- After winding, this piece shuts a stator slot towards the rotor and keeps the two coils in it, which belong to different phases, apart.
- Datum: the motor's axis, with the slot's centreline. The neighbouring teeth's axes lie 15 degrees to either side.
- Lined shoes: 53.75 along the tooth axes. Lined slot floor: 72.75.
- The coils begin at 54.8 and leave a lane 3.5 wide between them.
- It enters endwise, between guards that reach 9.25 from each tooth's axis.
- The slot's lining is 106 long.
- Surroundings: hot winding, then varnish and baking.
- 36,000 a year, twelve to a motor.

Two jobs in one slot give a T section: the head closes the mouth and the web parts the phases. The section is constant, so it is extruded in glass-filled PA6 and sawn to 106 mm, the lining's length.

The head is 1 mm thick and lies on both lined shoes. Its top comes to 54.75 mm, just below the coils at 54.8. It is bent to the two shoes' angles, so it bears on both, and its edges keep 0.2 mm from the guards that it passes on the way in.

The web is 1.2 mm thick in a lane of 3.5, which leaves over 1 mm on each side for wires that bulge. It ends 0.2 mm short of the lined floor, which gives it play as it slides in. Its long edges are rounded, so that they don't scrape enamel. Sawing alone leaves the ends square, and the leading one passes only 0.05 mm below the coils, where it can scrape them. So both ends have a 0.3 mm chamfer all round, cut after sawing: whichever end leads, its edge goes in 0.35 mm below the coils. The inside of the head's bend has the same 0.6 mm radius as the web's root, so that one cutter can follow the whole outline. Varnish fixes the wedge afterwards.

CAD program (build123d, mm):

```python
"""Slot wedge. Pushed into the lane between the two coils after winding."""

from math import cos, radians, sin
from build123d import *

STACK_L = 100
SLOTS = 12
TOOTH_TIP = 53.5
SLOT_FLOOR = 73
LINER_T = 0.25
LINER_END = 3
WEDGE_T, WEDGE_WEB, WEDGE_PLAY = 1, 1.2, 0.2
END_CHAMFER = 0.3  # keeps the leading end's edge off the coils
GUARD_W = 18.5


def polar(r, angle):
    return r * cos(radians(angle)), r * sin(radians(angle))


def outline(points, plane=Plane.XY):
    """A polygon; a third number rounds that corner."""
    with BuildSketch(plane) as sketch:
        Polygon(*[p[:2] for p in points], align=None)
        for x, y, *r in points:
            if r:
                fillet(sketch.vertices().sort_by_distance((x, y, 0))[0], r[0])
    return sketch.sketch


HALF_SLOT = 180 / SLOTS


def beside_tooth(along, across):
    """A point given from a tooth's axis, in the frame of the slot that lies on +x."""
    c, s = polar(1, HALF_SLOT)
    return along * c + across * s, along * s - across * c


LINER_L = STACK_L + 2 * LINER_END


def wedge_section():
    """A T: the head lies on both lips of the liner and shuts the slot, the web parts the two phases."""
    c, s = polar(1, HALF_SLOT)
    seat, edge, web = TOOTH_TIP + LINER_T, GUARD_W / 2 + WEDGE_PLAY, WEDGE_WEB / 2
    side = [(*beside_tooth(seat, edge), 0.4), (*beside_tooth(seat + WEDGE_T, edge), 0.4), ((seat + WEDGE_T - s * web) / c, web, 0.6),
            (SLOT_FLOOR - LINER_T - WEDGE_PLAY, web, 0.5)]
    return outline([(seat / c, 0, 0.6), *[(x, -y, r) for x, y, r in side], *side[::-1]])


with BuildPart() as wedge:
    extrude(wedge_section(), LINER_L, dir=(0, 0, 1))
    for end in (0, -1):  # either end may lead
        chamfer(wedge.edges().group_by(Axis.Z)[end], END_CHAMFER)

result = wedge.part
```
